Design the backing plate that holds a soft safety bumper on the flat end wall of an indoor towing vehicle; 60 are needed a year. From the plate's middle, the 4 mm wall has 5.5 mm holes at ±75 and ±170 mm on the centre line, reachable with a socket from inside only, and a cable grommet 110 mm to the right, seen from outside, and 18 up, whose 14 mm lip stands 2 mm proud. The hollow rubber skin is 395 by 69 mm inside at the wall, its two long lips turn in by 10 mm and are glued to the plate's front, 1.5 mm from the wall, with a 20 mm high foam cushion between them, and a touch presses with up to 250 N.

The wall backs this plate over nearly its whole area, so the plate hardly bends; it only has to hold glue and screws. DC01 sheet of 1.5 mm does that and puts the lips where they belong. It is laser-cut flat and zinc plated.

At 388 by 64 mm it slips into the skin with 3.5 mm free at each end and 2.5 above and below. The lips then overlap it by 7.5 mm, which is the glue's width.

Nothing can be tightened from the front once the skin is on. Four M5 clinch studs, 15 mm long, are therefore pressed into 5 mm holes after plating. Their heads lie flush under cushion and glue, and the nuts go on inside the wall. A 16 mm hole clears the grommet's lip, so the plate lies flat.

The model, in CadQuery:

```python
"""Bumper carrier. Its back lies on the wall at z = 0; the studs go in from the front, at +z."""

import cadquery as cq

SIDES = (1, -1)


def pair(x, y=0):
    return [(s * x, y) for s in SIDES]


CARRIER_L = 388
CARRIER_H = 64
CARRIER_T = 1.5
CARRIER_STUDS = pair(75) + pair(170)
LEAD_AT = (110, 18)
CARRIER_HOLE_D = 16

carrier = (
    cq.Workplane("XY")
    .box(CARRIER_L, CARRIER_H, CARRIER_T, centered=(True, True, False))
    .edges("|Z")
    .fillet(4)
    .faces(">Z")
    .workplane(origin=(0, 0, CARRIER_T))
    .pushPoints([LEAD_AT])
    .hole(CARRIER_HOLE_D)
    .pushPoints(CARRIER_STUDS)
    .hole(5)
)

result = carrier
```
